This gear halves the speed once more in a walking toy's gearbox, loose and greased on a fixed 2 mm pin, and carries 15 N mm when the toy jams. Along the pin it has 6.5 mm, from the end of a neighbouring gear's 9-tooth pinion (5.8 mm over the tips) to the case wall. Counted from that pinion's end, and on an axis 11.25 mm away, an acetal pinion of 15 teeth (module 0.5, shift +0.2) drives it and ends at 3.85 mm, and an acetal wheel of 30 teeth (shift −0.2), which it must drive at 2:1, fills 4.15 to 6.15 mm; the yearly need is 200,000.

Two steps of 15 to 30 teeth fit the 11.25 mm between axes, so this gear has a 30-tooth wheel and a 15-tooth pinion in one moulding. Nylon suits the acetal on both sides.

The wheel has to mesh before 3.85 mm and stay clear of the driven wheel at 4.15 mm. With its 2 mm face between 1.8 and 3.8 mm it does both, with 0.35 mm to spare. The pinion then runs on past the whole driven face. At stall it carries 15/3.75 = 4 N, about 13 MPa at the tooth root.

A hub fills the space toward the neighbouring pinion. Only its 3.6 mm end face touches, which keeps the rubbing radius small. Behind it, 0.6 mm back, is a 6 mm step where three gates feed the mould, so their stubs cannot rub. The length of 6.2 mm leaves 0.3 mm of play in all, and the bore is 2.15 mm.

CAD program (CadQuery, mm):

```python
"""Second gear; z = 0 is the wheel's face on the hub side, 1.8 mm from the neighbouring pinion's end, and z runs toward the case wall.
SECOND_Y, CROWN_END and GEAR_END count from the case's seam, 1.7 mm before that pinion's end."""

from math import acos, cos, pi, radians, sin, tan
import cadquery as cq

LEAD_IN = 0.3
CASE_HALF = 9.4
CASE_WALL = 1.2
CASE_INSIDE = CASE_HALF - CASE_WALL
MODULE, PRESSURE, BACKLASH = 0.5, radians(20), 0.12
LONG_TEETH = 0.25  # modules added to the wheels' tips and the pinions' roots, to keep the meshes across all play
SMALL_WHEEL, MID_WHEEL = (15, 0.2), (30, -0.2)
SECOND_Y = 3.5
FACE_W = 2
END_PLAY = 0.15
WEB_SINK = 0.6
STEP_D, THRUST_D = 6, 3.6  # the gates' stubs stand on a step of the hub, WEB_SINK behind the thrust face
CROWN_END = 1.7
GEAR_END = CASE_INSIDE - END_PLAY
RUN_BORE = 2.15


def level(z):
    return cq.Workplane("XY", origin=(0, 0, z))


def bore(d, mouth, depth, draft=0):
    """A hole along z that runs depth from its mouth, with a lead-in; draft narrows it from there."""
    way, end = (1 if depth > 0 else -1), d / 2 - abs(depth) * tan(radians(draft))
    return (
        cq.Workplane("XZ")
        .polyline([(0, mouth), (d / 2 + 0.2, mouth), (d / 2, mouth + way * LEAD_IN), (end, mouth + depth), (0, mouth + depth)])
        .close()
        .revolve(360, (0, 0, 0), (0, 1, 0))
    )


def involute(angle):
    return tan(angle) - angle


def half_tooth(wheel, r):
    """Half the angle that a tooth fills at radius r."""
    teeth, shift = wheel
    pitch_r = MODULE * teeth / 2
    thick = MODULE * (pi / 2 + 2 * shift * tan(PRESSURE)) - BACKLASH / 2
    return thick / (2 * pitch_r) + involute(PRESSURE) - involute(acos(min(pitch_r * cos(PRESSURE) / r, 1)))


def gear_outline(wheel, z=0, turn=0, addendum=1, dedendum=1.25):
    """Involute teeth, turned on by a fraction of the pitch."""
    teeth, shift = wheel
    root, tip = (MODULE * (teeth / 2 + shift + k) for k in (-dedendum, addendum))
    start = max(root, MODULE * teeth / 2 * cos(PRESSURE))
    radii = [start + (tip - start) * f for f in (0, 0.15, 0.4, 0.7, 1)]

    def at(r, side, n):
        angle = 2 * pi * (n + turn) / teeth + side * half_tooth(wheel, r)
        return -r * sin(angle), r * cos(angle)

    outline = level(z).moveTo(*at(root, -1, 0))
    for k in range(teeth):
        if start > root:
            outline = outline.lineTo(*at(start, -1, k))
        outline = (
            outline.spline([at(r, -1, k) for r in radii[1:]], includeCurrent=True)
            .lineTo(*at(tip, 1, k))
            .spline([at(r, 1, k) for r in radii[-2::-1]], includeCurrent=True)
        )
        if start > root:
            outline = outline.lineTo(*at(root, 1, k))
        if k < teeth - 1:
            outline = outline.lineTo(*at(root, -1, k + 1))
    return outline.close()


def wheel_outline(wheel, turn=0):
    return gear_outline(wheel, turn=turn, addendum=1 + LONG_TEETH)


def pinion_outline(wheel, z):
    return gear_outline(wheel, z, dedendum=1.25 + LONG_TEETH)


hub = SECOND_Y - CROWN_END - END_PLAY
result = (
    wheel_outline(MID_WHEEL, turn=0.5)
    .extrude(FACE_W)
    .union(pinion_outline(SMALL_WHEEL, FACE_W).extrude(GEAR_END - SECOND_Y - FACE_W))
    .union(level(0).circle(STEP_D / 2).extrude(-(hub - WEB_SINK)))
    .union(level(0).circle(THRUST_D / 2).extrude(-hub))
    .cut(bore(RUN_BORE, -hub, GEAR_END - SECOND_Y + hub))
)
```
